Pool walls can lean inward, and a turning head with a paddle stands on top of our floor-cleaning robot. This bumper, at one end of the cover, has to meet such a wall first. Origin on the head's vertical axis, y outward, heights from the floor.

The cover has a pocket for it: floor at z 106 and 3 mm thick, 96.2 mm wide at y 108, 87 wide at y 159, where it ends. Three 3.2 mm holes pass its floor at (±19, 120) and (0, 146). The deck round the pocket's inner edge is at z 128; past y 159 the cover falls away from z 114. The robot's rim reaches y 200 lower down, so stay inside that. The paddle sweeps out to 114 mm at z 146 and 123 mm at z 180. Impact: 12 kg with its water, at 0.2 m/s. No air may stay trapped. Sun and chlorine; 60,000 a year.

The blow is small, ½ × 12 × 0.2² = 0.24 J, but it comes high up. A flat wall that leans in by less than about 5° from upright still meets the rim first, at y 200 and z 72. From there to about 34° it lands the blow on the body's lip, at z 138, whose top skin takes it edge-on. A wall that leans further meets three upright fins, each 4 mm thick and about 80 mm long at the root, and reaching z 184. Their inner edges curve up from y 112 at the root to 122 and then lean out to 126, which keeps them clear of the paddle. Their outer edges slope back from y 191, about 4 mm inside the lip, so such a wall slides over their rounded tops.

The body fills the pocket and overhangs it by 36 mm, to y 195, still inside the rim. It is a sun-stabilised ABS moulding with 2.5 mm walls, drawn along the fins. Its top rises outward at 7.5° from z 127, close to the deck.

Underneath, three bosses take thread-forming screws through the cover's holes. A cross wall and two ribs stiffen the overhang, and a gap in the cross wall lets air pass into it. The lip hangs 1.3 mm below the ceiling there, and unbroken it would keep back about 0.5 ml of air. So three slots, 3 mm wide, are cut through it up to the ceiling: one between the ribs and one outside each.

The model, in build123d:

```python
"""Narrow bumper."""

import math
from build123d import *

THIN = 2.5  # head and small mouldings
DRAFT = 1
LOW_DRAFT = 0.7  # tall ribs, bosses and side cores
PILOT = 2.3
BOSS = 6.5
BUMPER_ROOT, BUMPER_HALF, BUMPER_SEAT_END = 108, 48, 159
RAMP_Z, RAMP_SLOPE = 127, 7.5
FIN_PITCH, FIN_T, FIN_EDGE = 37.5, 4, 1
FIN = [(110.5, 126, 0), (122, 136, 14), (126, 182, 7), (164, 184.5, 22), (191, 136.5, 0)]
NARROW_BUMPER = {"seat": 106, "tip": 195, "under": [(159.3, 121, 6), (173, 127.5, 30), (200, 137, 0)]}
BUMPER_VENTS, BUMPER_VENT_W = (-28, 0, 28), 3.5  # slots up to the ceiling let the air out; their draft leaves 3 at the lip
BUMPER_SCREWS = [(-19, 120), (19, 120), (0, 146)]


def lean(height, draft=DRAFT):
    return abs(height) * math.tan(math.radians(draft))


def both(half):
    """The whole of an outline, or of a set of places, that is symmetric about x = 0."""
    return [*half, *[(-p[0], *p[1:]) for p in reversed(half) if p[0]]]


def oblong(w, h, r=0, x=0, y=0):
    return [(x + i * w / 2, y + j * h / 2, r) for i, j in ((1, 1), (-1, 1), (-1, -1), (1, -1))]


def outline(corners, at=Plane.XY, inset=0):
    """A sketch through the corners, each rounded by its radius; inset moves every side inward."""
    points = [Vector(u, v) for u, v, _ in corners]
    hand = math.copysign(1, sum(a.cross(b).Z for a, b in zip(points, points[1:] + points[:1])))
    bends = []
    for k, (point, (_, _, radius)) in enumerate(zip(points, corners)):
        come, go = (point - points[k - 1]).normalized(), (points[(k + 1) % len(points)] - point).normalized()
        turn = math.atan2(come.cross(go).Z, come.dot(go))
        point += Vector(-(come + go).Y, (come + go).X) * (hand * inset / (1 + come.dot(go)))
        if radius:
            radius = max(radius - inset * hand * math.copysign(1, turn), 0.3)
            leg, bulge = radius * math.tan(abs(turn) / 2), radius * (1 / math.cos(turn / 2) - 1)
            bends.append([point - come * leg, point + (go - come).normalized() * bulge, point + go * leg])
        else:
            bends.append([point])
    edges = []
    for bend, following in zip(bends, bends[1:] + bends[:1]):
        edges += [Edge.make_three_point_arc(*bend)] if len(bend) > 1 else []
        edges.append(Edge.make_line(bend[-1], following[0]))
    return at * Face(Wire(edges))


def drafted(corners, start, end, draft=DRAFT, inset=0, at=Plane.XY):
    """The two sections of a prism that narrows by its draft from start to end."""
    return [outline(corners, at.offset(start), inset), outline(corners, at.offset(end), inset + lean(end - start, draft))]


def slab(corners, at, half, mode=Mode.ADD, inset=0):
    """A profile extruded to both sides of its plane."""
    return extrude(outline(corners, at.offset(-half), inset), 2 * half, dir=at.z_dir, mode=mode)


def posts(d, start, end, places=((0, 0),), draft=DRAFT, mode=Mode.ADD, at=Plane.XY):
    """Round bosses or cores, d across at start, that narrow by their draft toward end."""
    low, high = (d / 2, d / 2 - lean(end - start, draft))[::1 if end > start else -1]
    with Locations(*[at.location * Pos(u, v, (start + end) / 2) for u, v in places]):
        Cone(low, high, abs(end - start), mode=mode) if draft else Cylinder(low, abs(end - start), mode=mode)


def bores(d, start, end, places=((0, 0),), draft=0, at=Plane.XY):
    posts(d, start, end, places, draft, Mode.SUBTRACT, at)


def pilots(start, end, places, d=PILOT):
    """Deep cored holes for thread-forming screws, which enter at start."""
    bores(d + 0.1, start, end, places, 0.55)


def sharp(*points):
    return [(*p, 0) if len(p) == 2 else p for p in points]


def bumper_plan(tip):
    return both([(BUMPER_HALF - 7.5, tip, 6), (BUMPER_HALF, BUMPER_ROOT, 0)])


def bumper_underside(seat, under, rise=0):
    """The side view of all that lies below a bumper."""
    edge = [(BUMPER_ROOT - 40, seat, 0), (BUMPER_SEAT_END, seat, 0), *under, (under[-1][0] + 40, under[-1][1], 0)]
    return [*[(y, z + rise, r) for y, z, r in edge], (edge[-1][0], seat - 60, 0), (edge[0][0], seat - 60, 0)]


def bumper_body(seat, tip, wall):
    ramp = RAMP_Z - wall
    with BuildPart() as body:
        loft(drafted(bumper_plan(tip), seat - 1, 145, LOW_DRAFT, wall), ruled=True)
        slab(sharp((BUMPER_ROOT, ramp), (210, ramp + lean(210 - BUMPER_ROOT, RAMP_SLOPE)), (210, 150), (BUMPER_ROOT, 150)), Plane.YZ, 60, Mode.SUBTRACT)
        if not wall:
            fillet(body.faces().sort_by(Axis.Z)[-1].edges().sort_by(Axis.Y)[1:], 1.2)
    return body.part


def bumper_vent(x, tip):
    with BuildPart() as slot:
        loft(drafted(oblong(BUMPER_VENT_W, 8, 0, x, tip - 1), RAMP_Z - 8, RAMP_Z - THIN + lean(tip - THIN - BUMPER_ROOT, RAMP_SLOPE)), ruled=True)
    return slot.part


def bumper(seat, tip, under, vents=()):
    with BuildPart() as fin:
        slab(FIN, Plane.YZ, FIN_T)
        loft(drafted(oblong(FIN_T, 500), RAMP_Z - 2, 190, LOW_DRAFT), ruled=True, mode=Mode.INTERSECT)
        fillet([e for side in fin.faces().sort_by(SortBy.AREA)[-2:] for e in side.edges() if e.center().Z > RAMP_Z + 0.5 and e.length < 70], FIN_EDGE)
        slab(sharp((100, 120), (210, 120), (210, RAMP_Z - 1 + lean(210 - BUMPER_ROOT, RAMP_SLOPE)), (BUMPER_ROOT, RAMP_Z - 1)), Plane.YZ, FIN_T, Mode.SUBTRACT)
    with BuildPart() as inside:  # bosses, a cross wall and two ribs under the overhang
        posts(BOSS + 0.2, 140, seat - 0.5, BUMPER_SCREWS, LOW_DRAFT)
        loft(drafted(oblong(110, 2.8, 0, 0, BUMPER_SEAT_END - 2), 140, seat - 0.5, 0.6), ruled=True)
        loft(drafted(oblong(4, 6, 0, 0, BUMPER_SEAT_END - 2), seat - 1, 141, 0.6), ruled=True, mode=Mode.SUBTRACT)  # lets the air out
        for x in (-FIN_PITCH / 2, FIN_PITCH / 2):
            loft(drafted(oblong(2, 50, 0, x, BUMPER_SEAT_END + 22.5), 140, seat - 0.5, 0.6), ruled=True)
        add(bumper_body(seat, tip, THIN / 2), mode=Mode.INTERSECT)
    with BuildPart() as part:
        add(bumper_body(seat, tip, 0))
        add(bumper_body(seat - 1, tip, THIN), mode=Mode.SUBTRACT)
        add(inside.part)
        slab(bumper_underside(seat, under), Plane.YZ, 60, Mode.SUBTRACT)
        pilots(seat, RAMP_Z - THIN - 1, BUMPER_SCREWS)
        for x in vents:
            add(bumper_vent(x, tip), mode=Mode.SUBTRACT)
        with GridLocations(FIN_PITCH, 0, 3, 1):
            add(fin.part)
    return part.part


result = bumper(**NARROW_BUMPER, vents=BUMPER_VENTS)
```
